One toy robot needs one of these, 200,000 a year: the back half of the right forearm, between elbow and fist.

Datum: elbow axis; x outward and y up with the forearm hanging, z rearward from the seam (mm).

- Upper arm: a cheek 10.6 across whose inner face is at z 3.15, with a 4.2 pin from there to the seam. The forearm turns on it by 90 degrees.
- Front half: meets at z 0. A 4.4 boss with a 1.75 pilot reaches to z 2.1 at (3.8, −25.3); a 1.6 peg, 1.8 long, stands at (1, −11). Round the elbow axis it has a groove 5.8 across and 1.2 deep, open at z 0, for a 4 × 1 O-ring that gives the elbow its friction; this half must shut the ring in.
- Fist: stem 6 wide at x 4.4, its head 9 wide from y −32.3 to −30.8, both 2.2 deep. It must not turn or pull out.
- Ornamental disc: 9.8 across at (−8.4, −22.4), with a 1.6 pin and a notch 4.6 wide and 1.1 deep toward the forearm. It is glued in.
- Load: under 1 N at the fist, plus a child's handling.

Two joints are closed by this half: one that turns and one that must not. Shaping both into the shell saves separate fasteners.

At the elbow a tongue 9.2 mm across and 3 mm thick goes between seam and cheek, with 0.15 mm of side play. Its 4.4 mm bore turns on the 4.2 mm pin. Its flat face at the seam covers the 5.8 mm groove and keeps the O-ring in.

At the wrist an oval cuff has a 1.2 mm floor with a slot 6.1 mm wide. The fist's head lies behind this floor and cannot come out, and the flat sides of the slot stop it from turning.

The shell is ABS, since the loads are small and the face is full of relief. A tube takes the front half's boss in a counterbore, and an ST2.2 × 8 screw sits sunk in a 4.6 mm recess on a 1.6 mm floor. The socket for the peg lies near the elbow, far from the screw, and lines the halves up.

A round seat takes the disc, with a tongue for its notch and a hole for its pin. These only place the disc, for the seat is 0.1 mm wider than it; glue holds it.

The part in build123d (millimetres):

```python
"""Right forearm rear."""

from functools import cache
from math import acos, cos, degrees, radians, sin, tan
from build123d import *

WALL = 1.2
DRAFT = 1
RIB_DRAFT = 0.6
PEG_D, PEG_LENGTH, PEG_BOSS_D = 1.6, 1.8, 3.5
PEG_PLAY = 0.15
PIVOT_PLAY = 0.2  # mouldings that turn or slide in mouldings
GLUE_PLAY = 0.1
SQUEEZED = 0.8
RING_GROOVE = 1.2
PILOT_D, PILOT_DEPTH, CLEARANCE_D = 1.75, 6.9, 2.4
BOSS_D, TUBE_D, RECESS_D = 4.4, 6.5, 4.6
SEAT, SPIGOT = 1.6, 0.8  # floor under a screw's head; how far a boss nests in its tube
ARM_JOINT = 2.1  # how far an arm's boss reaches into the rear half
CHEEK_D = 10.6
ELBOW_PIN_D, TONGUE_DEPTH, TONGUE_R = 4.2, 3, 4.6
FOREARM_DEPTH, PLATE_DEPTH = 4.8, 5.8
FOREARM_OUTLINE = [(-6.2, -2.8), (-7.5, -8), (-8.3, -9.4), (-10.3, -18.5), (-9, -27.3), (-6.5, -30.8), (10.4, -30.8),
                   (11, -27.4), (13.7, -25.3), (11.7, -12.8), (8.6, -9.1), (7.9, -6.3), (7.7, -1.5), (0, -1)]
CAP_AT, CAP_D = (-8.4, -22.4), 9.8
CUFF_X, CUFF_WIDTH, CUFF_DEPTH, WRIST = 1.4, 21, 8, -33.6
FOREARM_SCREW, FOREARM_PEG = (3.8, -25.3), (1, -11)
WRIST_X = 4.4
WRIST_STEM = 6
WRIST_DEPTH = 2.2


def box(x0, x1, y0, y1):
    (x0, x1), (y0, y1) = sorted((x0, x1)), sorted((y0, y1))
    return [(x0, y0), (x1, y0), (x1, y1), (x0, y1)]


def around(at, width, height):
    return box(at[0] - width / 2, at[0] + width / 2, at[1] - height / 2, at[1] + height / 2)


def turned(points, angle, at=(0, 0)):
    c, s = cos(radians(angle)), sin(radians(angle))
    return [(at[0] + x * c - y * s, at[1] + x * s + y * c) for x, y in points]


def inset(points, by):
    """An outline moved inward, with mitred corners; a third number is a corner's radius."""
    ring = [Vector(p[0], p[1]) for p in points]
    way = 1 if sum(a.cross(b).Z for a, b in zip(ring, ring[1:] + ring[:1])) > 0 else -1
    moved = []
    for k, point in enumerate(ring):
        a, b = (point - ring[k - 1]).normalized(), (ring[(k + 1) % len(ring)] - point).normalized()
        mitre = point + Vector(-a.Y - b.Y, a.X + b.X) * (way * by / (1 + a.dot(b)))
        radius = [r - by * (1 if a.cross(b).Z * way > 0 else -1) for r in points[k][2:]]
        moved.append((mitre.X, mitre.Y, *[r for r in radius if r > 0.2]))
    return moved


def facets(*levels):
    """A flat-sided loft through (Z, outline) levels with the same number of corners."""
    rings = [[Vector(p[0], p[1], z) for p in points] for z, points in sorted(levels, key=lambda level: level[0])]
    if sum(a.cross(b).Z for a, b in zip(rings[0], rings[0][1:] + rings[0][:1])) < 0:
        rings = [ring[::-1] for ring in rings]
    sides = [rings[0][::-1], rings[-1]]
    for low, high in zip(rings, rings[1:]):
        for k in range(len(low)):
            a, b, c, d = low[k - 1], low[k], high[k], high[k - 1]
            twist = (b - a).cross(c - a).normalized().dot(d - a)
            sides += [[a, b, c, d]] if abs(twist) < 1e-7 else [[a, b, c], [a, c, d]] if twist < 0 else [[a, b, d], [b, c, d]]
    return Solid(Shell([Face(Wire.make_polygon(side)) for side in sides])).fix().clean()


def pad(points, z0, z1, lean=DRAFT, edge=0):
    """An outline extruded from z0 to z1, narrowing by its draft, with its corners and its far edge rounded."""
    solid = facets((z0, points), (z1, inset(points, abs(z1 - z0) * tan(radians(lean)))))
    for x, y, radius in (p for p in points if len(p) > 2):
        upright = [e for e in solid.edges() if abs(e.start_point().Z - e.end_point().Z) > 0.9 * abs(z1 - z0)]
        solid = solid.fillet(radius, [min(upright, key=lambda e: e.distance_to((x, y, z0)))])
    return solid.fillet(edge, solid.edges().group_by(Axis.Z)[-1 if z1 > z0 else 0]) if edge else solid


def post(at, d, z0, z1, lean=DRAFT, edge=0):
    """A round boss or core pin, d across at z0, narrowing toward z1, where its edge may be rounded."""
    plane, length = Plane((*at, z0), z_dir=(0, 0, z1 - z0)), abs(z1 - z0)
    solid = Solid.make_cone(d / 2, d / 2 - length * tan(radians(lean)), length, plane) if lean else Solid.make_cylinder(d / 2, length, plane)
    return solid.fillet(edge, [solid.edges().sort_by(Axis.Z)[-1 if z1 > z0 else 0]]) if edge else solid


def dome(at, d, z, height):
    """A rivet head, d across where it stands on z."""
    radius = (d * d / 4 + height * height) / (2 * height)
    sunk = degrees(acos(min((height + 0.4) / radius, 1) - 1)) - 90
    return Solid.make_sphere(radius, Plane((*at, z + height - radius)), angle1=sunk)


def within(body, solids):
    return [piece for solid in solids for piece in (solid & body).solids()]


def screw_boss(at, joint, root):
    return post(at, BOSS_D, joint, root, -RIB_DRAFT)


def pilot(at, joint, depth=PILOT_DEPTH):
    return post(at, PILOT_D, joint, joint + depth, RIB_DRAFT)


def screw_tube(at, joint, root):
    return post(at, TUBE_D, joint - SPIGOT, root, -RIB_DRAFT)


def screw_recess(at, joint, top):
    return post(at, RECESS_D, joint + SEAT, top, -RIB_DRAFT)


def screw_way(at, joint):
    """The clearance hole, and the counterbore that centres the other half's boss."""
    return [post(at, CLEARANCE_D, joint, joint + SEAT + 0.1, 0), post(at, BOSS_D + 0.15, joint, joint - SPIGOT - 0.1, 0)]


def add_pegs(skin, places, male, root):
    """Bosses with locating pegs or their sockets, inside a half shell."""
    add(within(skin, [post(at, PEG_BOSS_D, 0, root, -RIB_DRAFT) for at in places]))
    if male:
        add([post(at, PEG_D, 0, -PEG_LENGTH, 2, edge=0.3) for at in places])
    else:
        add([post(at, PEG_D + PEG_PLAY, 0, PEG_LENGTH + 0.4, 2) for at in places], mode=Mode.SUBTRACT)


def add_screw_joint(skin, at, front, root):
    """The boss of an arm's front half, or the tube of its rear half."""
    if front:
        add(screw_boss(at, -ARM_JOINT, root))
        add(pilot(at, -ARM_JOINT), mode=Mode.SUBTRACT)
    else:
        add(within(skin, [screw_tube(at, ARM_JOINT, root)]))
        add(screw_way(at, ARM_JOINT), mode=Mode.SUBTRACT)


def cap_tongue(play=0):
    """The web that reaches into the wrist disc from the forearm."""
    x, y = CAP_AT
    return [(x - 2.2 - play, y - 2.2 - play, 2), (x + 7, y - 2.2 - play), (x + 7, y + 2.2 + play), (x - 2.2 - play, y + 2.2 + play, 2)]


@cache
def forearm_skin(front):
    low, top = FOREARM_DEPTH, PLATE_DEPTH
    with BuildPart() as skin:
        add(pad(FOREARM_OUTLINE, 0, low, edge=0.5))
        # outer plate with a rhombus, a sunk panel and rivets
        add(facets((low - 1, [(-0.2, -5.2), (4.7, -4.2), (5.1, -6.1), (7.7, -6.3), (8.4, -9.2), (11.5, -12.9), (13.5, -25.2), (10.8, -27.3),
                              (10.2, -30.6), (-0.2, -30.6)]),
                   (top, [(0.3, -5.7), (4.3, -4.8), (4.7, -6.6), (7.3, -6.8), (8, -9.4), (11, -13.1), (13, -25), (10.4, -27), (9.8, -30.4),
                          (0.3, -30.4)])))
        add([pad([(1.2, -6.2), (4.4, -8.8), (4.8, -16.2), (1.6, -13.2)], top + 0.1, top - 0.4, 25),
             pad([(6.2, -11.2), (10, -13.9), (11.8, -23.6), (7.2, -25.9)], top + 0.1, top - 0.4, 25)], mode=Mode.SUBTRACT)
        add(pad([(2.1, -8.4), (3.7, -9.7), (3.9, -14), (2.3, -12.6)], top - 0.5, top, 20))
        add([dome(at, 2.6, top - 0.4, 0.8) for at in ((8.3, -15.6), (9.2, -21.8))])
        add([dome(at, 1.1, top, 0.35) for at in ((1.9, -19.6), (5, -18.9), (5.1, -21.6), (1.9, -22.4), (5, -24.3))])
        # inner side: three ribs, a riveted block, a row of three small rivets, and a rim round the wrist disc
        add([pad(turned(box(0, 6, -0.55, 0.55), -20, (-6.1 - 0.35 * k, -4.9 - 1.6 * k)), low - 0.3, low + 0.4, 15) for k in range(3)])
        add(pad([(-7.4, -10), (-9, -16.9), (-5.1, -15.4), (-2.7, -17.4), (-2.2, -12.2)], low - 0.3, low + 0.6, 25))
        add([dome((-7.1, -13.4), 1.5, low + 0.6, 0.45), *[dome((-1.2, y), 1.2, low, 0.45) for y in (-12.8, -14.4, -16)]])
        add(pad([(-5.4, -16.2), (-5.4, -18), (-2.7, -20.7), (-3, -30.4), (-0.9, -30.4), (-0.7, -20.4)], low - 0.3, low + 0.7, 20))
        # knuckle at the elbow, outer bump, and the oval cuff
        add(post((0, 0), CHEEK_D + 0.4, TONGUE_DEPTH, top + 1, -DRAFT), mode=Mode.SUBTRACT)
        add([post((0, 0), 2 * TONGUE_R, 0, TONGUE_DEPTH, 0), pad([(0, -3), (7.8, -3), (7.6, 0, 5), (5.2, 3.6, 3), (2, 4.1)], 0, TONGUE_DEPTH)])
        add(pad([(11, -24.5), (16, -24.5, 2.4), (16, -18.7, 2.4), (11, -18.7)], 0, 2.6, edge=1))
        with BuildSketch(Plane.XZ.offset(-WRIST), mode=Mode.PRIVATE) as oval:
            with Locations((CUFF_X, 0)):
                RectangleRounded(CUFF_WIDTH, 2 * CUFF_DEPTH, 6.5)
        cuff = extrude(oval.sketch, 3.8, dir=(0, 1, 0), mode=Mode.PRIVATE).solid()
        cuff = cuff.chamfer(1.5, None, cuff.edges().group_by(Axis.Y)[-1])
        add(cuff & pad(box(-20, 20, WRIST, WRIST + 3.7), 0, CUFF_DEPTH + 1))
        add(post(CAP_AT, CAP_D + GLUE_PLAY, 0, top + 1, -RIB_DRAFT), mode=Mode.SUBTRACT)
        add(pad(cap_tongue(), 0, 1))
        if front:
            add(dome((2.4, -26.2), 2.4, top, 0.5))
        else:
            add(screw_recess(FOREARM_SCREW, ARM_JOINT, top + 2), mode=Mode.SUBTRACT)
    return skin.part.solid()


front = False

skin, floor = forearm_skin(front), WRIST + WALL
room = [(-5.7, -4.6), (-8.7, -16.4), (-4.4, -17.5), (-2.3, -20.6), (-2.3, -24.4), (-4.8, -27.6), (-5.2, floor), (9.2, floor), (9.8, -26.8),
        (12.4, -24.8), (10.6, -13.3), (7.5, -9.6), (6.6, -5), (3, -6.3), (-2.5, -6.4)]
with BuildPart() as half:
    add(skin)
    add([pad(room, 0, FOREARM_DEPTH - WALL),
         pad([(0.9, -29.6), (9, -29.6), (9.5, -26.6), (11.8, -24.5), (10.1, -13.6), (6.8, -9.6), (0.9, -7.2)], 3, PLATE_DEPTH - 1.5, 10),
         facets(*[(z, around((CUFF_X, floor + 0.65), width, 1.3 - z / 25)) for z, width in ((0, 18.4), (3.4, 17.6), (CUFF_DEPTH - 1.4, 12))]),
         post((0, 0), ELBOW_PIN_D + PIVOT_PLAY, 0, TONGUE_DEPTH, 0), post(CAP_AT, PEG_D + PEG_PLAY, 0, 1, 0),
         pad(around((WRIST_X, WRIST), WRIST_STEM + 0.1, 4), 0, WRIST_DEPTH + 0.05, 0)], mode=Mode.SUBTRACT)
    if front:
        add(post((0, 0), ELBOW_PIN_D + 2 * SQUEEZED, 0, RING_GROOVE, 0), mode=Mode.SUBTRACT)  # seat of the elbow ring
    add_screw_joint(skin, FOREARM_SCREW, front, FOREARM_DEPTH)
    add_pegs(skin, [FOREARM_PEG], front, FOREARM_DEPTH)

result = half.part
```
